This piece joins two 19.05 x 15.9 mm tubes at 90° in a chemical line and takes 8.3 bar at 20 °C, 2.8 bar at 200 °C and about 850 N from each nut, in acids, bases and peroxide. From the crossing of the axes, each port receives a pressed-in sleeve with a 45° lip starting 16.1 mm across at 25 mm, a 1.1 mm tongue, 21.5 mm across, ending at 22.8 mm, and an 18° back rising to 21.2 mm across at 42 mm under 1.23 mm of tube; a snap ring from 20.3 to 25.8 mm, bored 30.3 mm, with 3.5 x 1 mm notches square to the ports' plane and barbs reaching in to 29 mm; and an M30 x 2 nut, rim at 28.5 mm, whose 35° boss, 24.2 mm across at 45.83 mm, lands after 0.83 mm more travel. 20,000 are needed yearly.

Acids and bases at 200 °C call for PFA, and 20,000 a year for injection moulding. The mould parts in the plane of both ports, and two straight, drafted cores meet at the mitre. A 25.2 mm leg round the 16 mm bore keeps hoop stress at 0.83 × (12.6² + 8²)/(12.6² − 8²), under 2 MPa.

The groove is 1.0 mm wide for the 1.1 mm tongue, and its floor at 22 mm leaves 0.8 mm under the tip. A 45° seat at the bore's edge stops the sleeve. The socket's 18° cone leaves 0.05 mm more than the tube's wall, so the seat closes first.

Outside, a flange carries the ring, two keys 3.2 mm wide enter its notches, and a 30 mm bead holds its barbs with 0.1 mm of play. The mouth's 35° funnel leads the tube in and stops the nut. Flat pads lie on both sides of the elbow.

CAD program (CadQuery, mm):

```python
"""Body."""

from math import cos, radians, sqrt, tan
import cadquery as cq

TUBE_OD, TUBE_ID = 19.05, 15.9
BORE_R = TUBE_ID / 2
MOUTH_EASE = 0.05  # the mouth's cone meets the tube only after the seat has closed
DRAFT = 0.5
SLOPE = tan(radians(DRAFT))
LEG_R, LEG_BLEND = 12.6, 0.8
FLANGE_R, FLANGE_Z, RING_Z = 16.1, 18.1, 20.3
PAD_Y, PAD_W, PAD_L, PAD_CORNER, PAD_EDGE, PAD_DRAFT = 13.1, 10, 15, 1, 0.4, 3
RING_SEAT_R, KEY_W, KEY_H = 15.1, 3.2, 0.8
THREAD_D = 30
THREAD_R = THREAD_D / 2
ROOT_R = 13.8
RELIEF_Z = 22.5
BEAD_Z = 25.9
MOUTH_R, MOUTH_Z, FUNNEL_Z, FUNNEL_ANGLE = 12.1, 46.6, 45, 35  # the funnel leads the tube in, and stops the nut
FUNNEL_R = MOUTH_R + (MOUTH_Z - FUNNEL_Z) * tan(radians(FUNNEL_ANGLE))
SOCKET_R, GROOVE_W, GROOVE_DEPTH, LIP_Z = 10.7, 1, 4, 26
LIP_R = SOCKET_R - GROOVE_W
BAND_Z, SOCKET_RELIEF, SOCKET_LEAD_IN = 28, 0.45, 1.5  # the socket widens above its sealing band
BLEND = 0.4  # inside corners
SEAT = 1  # 45 degree seat in the lip
THROAT_R, THROAT_Z = 7.85, 46.3  # the sleeve's bore, at the foot of the bevel in its outer end
BULGE_R = 10.6
BULGE_Z = 42
BACK_ANGLE = 18
SEAT_R = THROAT_R + (THROAT_Z - LIP_Z + SEAT) * SLOPE  # the drafted bores of sleeve and body meet flush
BULGE_WALL = sqrt(BULGE_R**2 + (TUBE_OD / 2)**2 - BORE_R**2) - BULGE_R
PINCH_R = BULGE_R + (BULGE_WALL + MOUTH_EASE) / cos(radians(BACK_ANGLE))  # the mouth's cone, level with the bulge
RING_R = 16.5
MITRE = (-1, 0, 1)  # normal of the plane between the legs


def passage():
    """The room inside one port, from the heel to the mouth: bore, seat, groove, socket, cone, funnel."""
    heel_r = SEAT_R - (LIP_Z - SEAT) * SLOPE
    free_r = SOCKET_R + SOCKET_RELIEF
    foot_r = free_r + (BULGE_Z - BAND_Z) * SLOPE
    top_r = MOUTH_R - (FUNNEL_Z - BULGE_Z) * SLOPE
    foot, top = [(r, BULGE_Z + (r - PINCH_R) / tan(radians(BACK_ANGLE))) for r in (foot_r, top_r)]
    floor_z = LIP_Z - GROOVE_DEPTH
    return (
        cq.Workplane("XZ")
        .moveTo(0, -heel_r)
        .threePointArc((heel_r * sqrt(0.5), -heel_r * sqrt(0.5)), (heel_r, 0))
        .lineTo(SEAT_R, LIP_Z - SEAT)
        .lineTo(SEAT_R + SEAT, LIP_Z)
        .lineTo(LIP_R, LIP_Z)
        .lineTo(LIP_R, floor_z + BLEND)
        .tangentArcPoint((BLEND, -BLEND))
        .lineTo(SOCKET_R - BLEND, floor_z)
        .tangentArcPoint((BLEND, BLEND))
        .lineTo(SOCKET_R, BAND_Z)
        .lineTo(free_r, BAND_Z + SOCKET_LEAD_IN)
        .lineTo(*foot)
        .lineTo(*top)
        .lineTo(MOUTH_R, FUNNEL_Z)
        .lineTo(FUNNEL_R, MOUTH_Z)
        .lineTo(0, MOUTH_Z)
        .close()
        .revolve(360, (0, 0), (0, 1))
    )


def pad_outline(y, grow):
    """The pad's L-shaped outline at depth y, grown evenly by its draft."""
    low = -PAD_W / 2 - grow
    mid = PAD_W / 2 + grow
    high = PAD_L - PAD_W / 2 + grow
    r = PAD_CORNER + grow
    inner_r = PAD_CORNER - grow
    return (
        cq.Workplane("ZX", origin=(0, y, 0))
        .moveTo(low + r, low)
        .lineTo(high - r, low)
        .tangentArcPoint((r, r))
        .lineTo(high, mid - r)
        .tangentArcPoint((-r, r))
        .lineTo(mid + inner_r, mid)
        .tangentArcPoint((-inner_r, inner_r))
        .lineTo(mid, high - r)
        .tangentArcPoint((-r, r))
        .lineTo(low + r, high)
        .tangentArcPoint((-r, -r))
        .lineTo(low, low + r)
        .tangentArcPoint((r, -r))
        .close()
        .val()
    )


depth = THREAD_R - ROOT_R

# One leg: heel, flange, ring seat, relief, bead and thread
leg = (
    cq.Workplane("XZ")
    .moveTo(0, -LEG_R)
    .threePointArc((LEG_R * sqrt(0.5), -LEG_R * sqrt(0.5)), (LEG_R, 0))
    .lineTo(LEG_R, FLANGE_Z - LEG_BLEND)
    .tangentArcPoint((LEG_BLEND, LEG_BLEND))
    .lineTo(FLANGE_R, FLANGE_Z)
    .lineTo(FLANGE_R, RING_Z)
    .lineTo(RING_SEAT_R, RING_Z)
    .lineTo(RING_SEAT_R, RELIEF_Z)
    .lineTo(ROOT_R, RELIEF_Z + depth)
    .lineTo(ROOT_R, BEAD_Z - BLEND)
    .tangentArcPoint((BLEND, BLEND))
    .lineTo(THREAD_R, BEAD_Z)
    .lineTo(THREAD_R, MOUTH_Z - depth)
    .lineTo(ROOT_R, MOUTH_Z)
    .lineTo(0, MOUTH_Z)
    .close()
    .revolve(360, (0, 0), (0, 1))
)

# Two keys keep the ring from turning
ring_plane = cq.Workplane("XY", origin=(0, 0, RING_Z))
keys = ring_plane.circle(FLANGE_R).extrude(KEY_H).intersect(
    cq.Workplane("XY", origin=(0, 0, RING_Z)).rect(KEY_W, 2 * RING_R).extrude(KEY_H)
)
leg = leg.union(keys)

# The legs meet at the mitre
above_mitre = cq.Workplane("XZ").polyline([(-50, -50), (50, 50), (-50, 50)]).close().extrude(50, both=True)
leg = leg.intersect(above_mitre)
body = leg.union(leg.mirror(MITRE))

# L-shaped pad on each side
pad_growth = (PAD_Y - BORE_R) * tan(radians(PAD_DRAFT))
pad = (
    cq.Workplane(obj=cq.Solid.makeLoft([pad_outline(-PAD_Y, 0), pad_outline(-BORE_R, pad_growth)], True))
    .faces("<Y")
    .edges()
    .fillet(PAD_EDGE)
)
body = body.union(pad).union(pad.mirror("XZ"))

# The two bores meet at the mitre
room = passage()
body = body.cut(room).cut(room.mirror(MITRE))

result = body
```
